The tine head of a towed rake swivels under the main beam on this part, which is welded on top of the head's saddle.

- Datum: the swivel axis, with angles measured from straight ahead.
- Above it lies a flat 210 mm disc, fixed to the beam. It has 12.5 mm holes at 80 mm radius, at 98, 115 and 132 degrees.
- An 11.1 mm pin through one of those holes locks the head. The 115 degree hole is straight.
- A 28.6 mm sleeve on the axis, cut to suit the stack, passes through after coating.
- The saddle supports only the half behind the axis.
- The head can also be hung facing backwards, and must lock then too.
- Tine drag is 1,500 N rearwards, 344 mm below the upper face. One-sided drag puts 2.9 kN on the pin.
- 3,000 a year.

Drag of 1,500 N at 344 mm rocks the head with 517 N·m, and the disc has to pass that on through its rim. I match the 210 mm disc above, so the two bear on each other out to the full radius.

When the head is reversed, the half without a saddle under it takes the load. The weakest line runs across the centre hole, where 180 mm of plate remains. At 9.53 mm thick it sees 189 MPa; at 7.94 mm it would be 273. I take 9.53 mm in S355 for the margin.

The centre hole is 29.5 mm, so the sleeve still drops through after welding and powder coating. Two 12.5 mm pin holes lie at 80 mm radius, at 115 and 295 degrees; the second comes under the lock holes when the head is reversed. It is a plain laser-cut blank.

The model, in FreeCAD:

```python
"""Swivel disc. On the saddle: the second hole serves when the head is unbolted and hung reversed; its free half then bears the pull."""

from math import cos, radians, sin

import FreeCAD as App
import Part
from FreeCAD import Vector

THICK_PLATE = 9.53
CENTRE_HOLE = 29.5  # the centre sleeve drops through beam and discs after they are welded and coated
DISC_D = 210
INDEX_R = 80
INDEX_AT = 115
PIN_HOLE = 12.5


def polar(length, angle):
    return length * cos(radians(angle)), length * sin(radians(angle))


angles = [INDEX_AT, INDEX_AT + 180]
thickness = THICK_PLATE

disc = Part.makeCylinder(DISC_D / 2, thickness)
holes = [Part.makeCylinder(CENTRE_HOLE / 2, thickness)]
for angle in angles:
    x, y = polar(INDEX_R, angle)
    holes.append(Part.makeCylinder(PIN_HOLE / 2, thickness, Vector(x, y, 0)))

result = disc.cut(holes)
Part.show(result)
```
